A walking trainer stands on a low U-shaped base, and this part is one of the U's two long sides; 100 are needed a year. Measured from the middle of the steel cross member (100 mm wide, 70 high) that is welded to its inner side, the castors swivel 70 mm behind and 853 mm ahead, under welded pads 100 mm long, and their M6 screws go up into the pads 28 mm to either side of the part's middle. With a patient leaning on the forearm pads, a front castor pushes up with about 550 N; the front end, 890 mm ahead, is closed by a separate cap and the rear end, 135 mm behind, by a corner cover, and the base is used indoors.

The front castor's 550 N acts 803 mm ahead of the cross member's edge, so the part is a cantilever with 442 N m at its root. A tube 70 mm high and 40 wide with a 1.5 mm wall has a section modulus of about 5,700 mm³. That gives 78 MPa, well under the 355 MPa at which S355 yields, and at the castor the rail bends up about 2.3 mm against the cross member.

The height equals the cross member's, so both lie flush above and below. The 40 mm width leaves the pads' threaded holes open on both sides. Steel suits the weld to the steel cross member.

The rail is sawn to 1,025 mm and needs no holes, because the welded pads hold the castors' threads. It weighs about 2.5 kg.

The part in CadQuery (millimetres):

```python
"""Side rail. Its front points to -y. The origin lies on the underside, 25 mm behind the cross member's middle, which is at y = -25."""

import cadquery as cq

RAIL_W, RAIL_H, RAIL_WALL, RAIL_R = 40, 70, 1.5, 6
RAIL_Y = (-915, 110)


def rounded(w, h, radius):
    return cq.Sketch().rect(w, h).vertices().fillet(radius)


def box_tube(w, h, wall, r, middle, span):
    """Extrudes a rectangular tube along y between two values. The middle is given in x and z."""
    low, high = sorted(span)
    plane = cq.Workplane("XZ", origin=(middle[0], high, middle[1]))
    outer = plane.placeSketch(rounded(w, h, r)).extrude(high - low)
    inner = plane.placeSketch(rounded(w - 2 * wall, h - 2 * wall, r - wall)).extrude(high - low)
    return outer.cut(inner)


result = box_tube(RAIL_W, RAIL_H, RAIL_WALL, RAIL_R, (0, RAIL_H / 2), RAIL_Y)
```
